- Sits between a monitor's mounting plate and the steel yoke behind it. The plate turns against it when the screen goes to portrait.
- Datum: the centre of the plate's back face.
- Plate: 2 mm thick, with a 17.5 mm centre hole; it needs something to turn on.
- Yoke: 34 mm high, but flat over only 17 mm of its width; 3 mm thick, with 4.2 mm holes 11.5 mm above and below the centre.
- A friction disc in front of the plate sends a hexagonal shank, 11.9 mm across flats, through to 2 mm behind the datum. It mustn't turn against the yoke.
- An M8 screw through the middle squeezes everything with 1.5 kN. Turning the plate takes 6 N m.
- Room: 50 mm diameter; the yoke's face may lie up to 4 mm behind the datum.
- 80,000 a year.

The plate needs a steady face wider than the yoke's narrow flat. A disc of 34 mm diameter and 2.5 mm thickness bridges it. On the ring outside the plate's hole the screw presses with 1500 / 667 mm² = 2.2 MPa, which is light for acetal, and acetal turns smoothly without grease.

The disc does three more jobs, all moulded in:

- A 17 mm hub stands in the plate's hole as its bearing. It is 1.7 mm high, less than the plate's 2 mm, so it never takes the clamping force.
- A 12 mm hexagonal hole takes the front disc's shank.
- Two 4 mm pegs enter the yoke's holes. They carry the whole 6 N m: 6 / 0.023 = 260 N each, or 21 MPa in shear. At 2.5 mm long they stay within the yoke's thickness.

With both discs keyed to the yoke, turning the screen can't drive the central screw round.

The model, in CadQuery:

```python
"""Thrust disc."""

import math

import cadquery as cq

FIT = 0.2  # play of a peg or a hexagon in a punched, cast or moulded hole
PLATE_T = 2
FRICTION_D = 34
THRUST_T = 2.5  # the disc behind the plate, which bridges the narrow yoke
HUB_D, HUB_H = 17, PLATE_T - 0.3  # the plate turns on that disc's hub
DOWEL_HOLE_D, DOWEL_L, DOWELS = 4.2, 2.5, [(0, -11.5), (0, 11.5)]  # two pegs key it to the yoke
DRIVE_AF = 12


def hexagon(across_flats):
    """Its flats face along x."""
    return (
        cq.Workplane("XY")
        .transformed(rotate=(0, 0, 30))
        .polygon(6, across_flats / math.cos(math.radians(30)))
    )


disc = cq.Workplane("XY").circle(FRICTION_D / 2).extrude(-THRUST_T)
hub = cq.Workplane("XY").circle(HUB_D / 2).extrude(HUB_H)
pegs = (
    cq.Workplane("XY", origin=(0, 0, -THRUST_T))
    .pushPoints(DOWELS)
    .circle((DOWEL_HOLE_D - FIT) / 2)
    .extrude(-DOWEL_L)
)
drive = hexagon(DRIVE_AF).extrude(THRUST_T, both=True)

result = disc.union(hub).union(pegs).cut(drive)
```
